This part is the side sieve of a small cup for cell suspensions. It passes single cells through 70 µm openings and holds clumps back.

Take the lower edge of the cup's side openings as datum. The openings run up to 7.7 mm, between two rings and four upright posts. The posts are 3.4 mm wide and 90° apart. Polypropylene at up to 240 °C is injected to form rings and posts while the sieve sits on a steel core. The core is 24.9 mm across at the datum and widens upward by 2° a side.

Each ring must hold the sieve's edge at least 0.8 mm deep. There is room for 1.2 mm in the upper ring and 2.5 mm in the lower one. Any joint must stay out of the openings. Water presses on it with up to about 90 Pa, at 4 to 40 °C, with some ethanol. It is irradiated once. We use 2,000,000 a year.

One sleeve goes behind all four openings, because four patches would mean four pieces to place on the core and many more edges to seal. I use woven PA66 monofilament: water wets it, and it melts at about 260 °C, above the injected plastic. With 70 µm openings and 220 threads an inch it is 37% open.

A curved band is die-cut, wound into a cone and welded at a lap. The cone follows the core's 2° a side, from 24.8 mm inside at the bottom to 25.5 mm at the top. Its height is 9.7 mm: the 7.7 mm opening and 1 mm for each ring.

The lap is 1.5 mm wide, and the outer end needs 0.8 mm to climb on to it. Together they take 2.3 mm, which one 3.4 mm post covers.

The model, in CadQuery:

```python
"""Side mesh. A conical sleeve. Its seam is a welded lap inside the post at +y.

Heights count from the cup's underside, 5.8 mm below the lower edge of the openings (sill_z).
"""

from math import cos, degrees, radians, sin, tan
import cadquery as cq

height = 15
flange_t = 1.5
mouth_d = 24.6
taper = 3
sill_z = 5.8
sunk = 0.25  # at the top of a window
mesh_t = 0.1
sleeve_taper = 2
lap = 1.5
joggle = 0.8  # where the outer end climbs on to the lap
buried = 1  # the sleeve's margin in each ring
shrinkage = 0.016
slack = shrinkage * mouth_d / 2  # drawn as a smooth cone that stands so far outside the windows' edges
flange_z = height - flange_t
mid_z = height - flange_t / 2
sleeve_z = sill_z - buried
sleeve_top = flange_z + buried


def bore(z):
    """Radius of the inside at height z."""
    return mouth_d / 2 + (z - mid_z) * tan(radians(taper))


def window(z):
    """Radius of the windows' inner edges at height z."""
    return bore(flange_z) + sunk + (z - flange_z) * tan(radians(sleeve_taper))


def cloth(z):
    """Inner radius of the side mesh at height z."""
    return window(z) + slack


lap_arc, joggle_arc = degrees(lap / cloth(sleeve_z)), degrees(joggle / cloth(sleeve_z))


def section(angle, lift):
    low, high = cloth(sleeve_z) + lift, cloth(sleeve_top) + lift
    a = radians(90 - lap_arc / 2 + angle)
    plane = cq.Plane(origin=(0, 0, 0), xDir=(cos(a), sin(a), 0), normal=(sin(a), -cos(a), 0))
    return (
        cq.Workplane(plane)
        .polyline([(low, sleeve_z), (low + mesh_t, sleeve_z),
                   (high + mesh_t, sleeve_top), (high, sleeve_top)])
        .close()
    )


turn, climb, top = section(0, 0), section(-joggle_arc, 0), section(0, mesh_t)

result = (
    turn.revolve(360 - joggle_arc, (0, 0), (0, 1))
    .union(top.revolve(lap_arc, (0, 0), (0, 1)))
    .union(cq.Workplane(obj=cq.Solid.makeLoft([climb.val(), top.val()])))
)
```
